- A ring-shaped cover between a robot's lidar slot and its column, holding ultrasonic and drop sensors.
- Datum: robot's centre on the floor; x right, y rearward, z up.
- The lidar below ends at z = 245 and needs a free view under the cover.
- Shells above start at z = 288, radius 240.
- A steel deck, 330 × 270 mm, lies on the cover's floor, with M4 threads at (±152, ±64).
- Through the floor to that deck: 16 mm spacers at (±104, -72) and (±104, 76); 9.5 mm screw heads at (±100, -105) and (±136, 95); cable grommets, 27 mm across, at (±30, -105) and (±112, 40).
- Four nuts, 7.9 mm across, stand 2 mm down from that deck's underside at (±82, -37) and (±82, 43).
- Four ultrasonic heads, ovals 47.8 × 21.8 mm, at z = 268: ahead, 57° to each side, and behind.
- Four drop sensors look through the floor at radius 215, 20° either side of front and rear, each through 16 × 28 mm.
- The column's weight goes through the spacers.
- 300 a year.

Since the spacers carry the column, this is only a skin: a shallow tray, open at the top, vacuum formed in 3 mm ABS, routed and painted. A welded metal ring would add weight and seams for nothing.

The floor's underside is at z = 248, 3 mm above the lidar. The wall rises to z = 287 and radius 240, leaving a 1 mm seam to the shells. It leans out 1.5° to leave the tool, and its lower edge is rounded by 7 mm.

The spacers pass through 18 mm holes and bear on the deck itself, so the plastic isn't clamped under the column's load. The screw heads sit in 12 mm holes. A 174 × 254 mm opening passes the front cables and clears the nuts under the deck by 1 mm; two 30 mm holes pass the side cables. Four screws from below hold the floor to the deck.

The ultrasonic heads get 48 × 22 mm ovals, a close fit that glue can fill.

The part in build123d (millimetres):

```python
"""Sensor band."""

from functools import cache
from math import radians, tan
from build123d import *

WALL = 3                                # all formed covers
DRAFT = 1.5                             # the lean of formed walls
BASE_R = 240
BAND_Z, BAND_TOP = 248, 287
SONAR_Z, SONAR_W, SONAR_H = 268, 48, 22
SONAR_AT = (-57, 0, 57, 180)            # the last one watches while the robot backs
DROP_AT = (20, -20, 160, -160)
DROP_R = 215
DROP_WINDOW = (16, 28)
PILLAR_D = 16
UPPER_Z = BAND_Z + WALL
NECK_D = 262
NECK_Y = 3
GROMMET_HOLE = 22


def pairs(*points):
    """Each point and its mirror image across the robot's middle."""
    return [(side * x, *rest) for x, *rest in points for side in (1, -1)]


SPACERS = pairs((104, -72), (104, 76))
NECK_GROMMETS = pairs((30, -105), (112, 40))                # for cables, in front and at the sides
BAND_SCREWS = pairs((152, -64), (152, 64))
FRONT_POST_X, FRONT_POST_Y, REAR_POST_X, REAR_POST_Y = 100, -105, 136, 95
POSTS = pairs((FRONT_POST_X, FRONT_POST_Y), (REAR_POST_X, REAR_POST_Y))


def lean(height, draft=DRAFT):
    """How far a formed wall draws in over a height."""
    return height * tan(radians(draft))


def facing(azimuth, r=0, z=0):
    """An upright plane that looks outward at an azimuth (0 is ahead, 90 is +x), r from the axis."""
    return Plane(Rot(0, 0, azimuth) * Pos(0, -r, z) * Rot(90, 0, 0))


@cache
def band_body(inset, z1):
    with BuildPart() as body:
        with BuildSketch(Plane.XZ) as side:
            Polygon((0, BAND_Z + inset), (BASE_R - lean(BAND_TOP - BAND_Z - inset) - inset, BAND_Z + inset), (BASE_R + lean(z1 - BAND_TOP) - inset, z1), (0, z1), align=None)
            fillet(side.vertices().filter_by(lambda v: v.X > 1 and v.Y < z1 - 1), 7 - inset)
        revolve(axis=Axis.Z)
    return body.part


def sonar_opening(azimuth):
    with BuildSketch(facing(azimuth, 225, SONAR_Z)) as opening:
        SlotOverall(SONAR_W, SONAR_H)
    return opening.sketch


def band_floor_openings():
    with BuildSketch(Plane.XY.offset(BAND_Z - 1)) as opening:
        with Locations((0, NECK_Y)):
            RectangleRounded(174, NECK_D - 8, 24)
        with Locations(*SPACERS):
            Circle(PILLAR_D / 2 + 1)
        with Locations(*POSTS):
            Circle(6)
        with Locations(*NECK_GROMMETS[2:]):
            Circle(GROMMET_HOLE / 2 + 4)
        with Locations(*(Rot(0, 0, azimuth) * Pos(0, -DROP_R) for azimuth in DROP_AT)):
            RectangleRounded(*DROP_WINDOW, 5)
    return opening.sketch


with BuildPart() as band:
    add(band_body(0, BAND_TOP))
    add(band_body(WALL, BAND_TOP + 1), mode=Mode.SUBTRACT)
    for opening in (*map(sonar_opening, SONAR_AT), band_floor_openings()):
        extrude(opening, 25, mode=Mode.SUBTRACT)
    with Locations(*((x, y, UPPER_Z) for x, y in BAND_SCREWS)):
        Hole(4.5 / 2, 2 * WALL)

result = band.part
```
